In a Type 2 charging connector this contact joins a 6 mm² flexible core to a 6 mm pin at 32 A, and 16,000 are needed a year. Measured back from the connector's rim, the plastic housing gives it a bore 8.8 across from 13 mm on, widening slightly to a seat at 38.5, then a bore of 10.7 up to a retaining plate at 44.5 with a 5.7 hole; the pin needs free room to 31 mm. Contact is made by a bought louvred band, 10 long and 6.9 outside, whose narrowest point must lie at 20 mm so that earth makes earlier; an O-ring of 8 x 1.5 keeps rain from the crimp, and the contact needs slight play to follow a pin that is off its place.

A plain tube with a separate spring band leaves the brass free to be chosen for crimping and current, while the band does the springing. C260 brass bears the crimp, and silver plating keeps the contact resistance low. The part is round throughout, so it is turned from 11 mm bar.

The mouth starts at 13.5 mm, and a groove from 1.4 to 11.6 mm inside it puts the band's middle at 20. The groove is 10.2 long, because one of 10, like the band, would leave no room for tolerance, nor for the 0.04 mm or so by which the band lengthens when the pin flattens it. The 6.4 bore clears the pin. The body is 8.5 across in its 8.8 bore, and a 10.5 collar rests on the seat. The rear shoulder stops 0.2 short of the retaining plate, so that the contact is not clamped and can shift sideways. It follows the pin by 0.15 to each side at the mouth and 0.1 at the collar.

The O-ring's groove is 8.3 across at its floor, which squeezes the cord by about 18% in the housing. The crimp barrel is 13 long, 5.4 outside and 3.6 inside. Its 12.7 mm² of brass carries 32 A at 2.5 A/mm².

The model, in FreeCAD:

```python
"""Power socket. Its mouth is z = 0, 13.5 behind the connector's rim; z runs back to the crimp barrel."""

import math
import FreeCAD as App
import Part
from FreeCAD import Vector

POWER_SOCKET = dict(pin=6, bore=14.5, tube=13.8, mouth=13.5, body=8.5, collar=10.5, clear=6.4, band=6.9, band_l=10, waist=5.6, barrel=5.4, core=3.6, slot=5)
PIN_ROOM = 31
BAND_AT = 1.5
BAND_ROOM = 0.1  # at each end of the band, which lengthens when the pin flattens it
BARREL_L = 13
CORE_DEEP = 11
EDGE = 0.3
NOSE_L = 44.5
SEAT_AT, COLLAR_L, FLOAT = 38.5, 4.5, 0.2  # each socket's collar floats between its seat and the retainer
RING_GROOVE_W = 2
RING_GROOVE_DEEP = 1.1
RING_AT = SEAT_AT + COLLAR_L / 2
size = POWER_SOCKET

body, collar, barrel, core, clear, band = (size[key] / 2 for key in ("body", "collar", "barrel", "core", "clear", "band"))
seat, ring, shoulder, deep = (z - size["mouth"] for z in (SEAT_AT, RING_AT, NOSE_L - FLOAT, PIN_ROOM))
end, point = shoulder + BARREL_L, math.tan(math.radians(20))

profile = [
    (body, 0), (body, seat), (collar, seat),
    (collar, ring - RING_GROOVE_W / 2), (collar - RING_GROOVE_DEEP, ring - RING_GROOVE_W / 2),
    (collar - RING_GROOVE_DEEP, ring + RING_GROOVE_W / 2), (collar, ring + RING_GROOVE_W / 2),
    (collar, seat + COLLAR_L), (body, seat + COLLAR_L), (body, shoulder), (barrel, shoulder),
    (barrel, end), (core, end), (core, end - CORE_DEEP), (0, end - CORE_DEEP - core * point),
    (0, deep + clear * point), (clear, deep),
    (clear, BAND_AT + size["band_l"] + BAND_ROOM), (band, BAND_AT + size["band_l"] + BAND_ROOM),
    (band, BAND_AT - BAND_ROOM), (clear, BAND_AT - BAND_ROOM),
    (clear, EDGE), (clear + EDGE, 0),
]
wire = Part.makePolygon([Vector(x, 0, z) for x, z in profile + profile[:1]])
socket = Part.Face(wire).revolve(Vector(0, 0, 0), Vector(0, 0, 1), 360)

result = socket
Part.show(result)
```
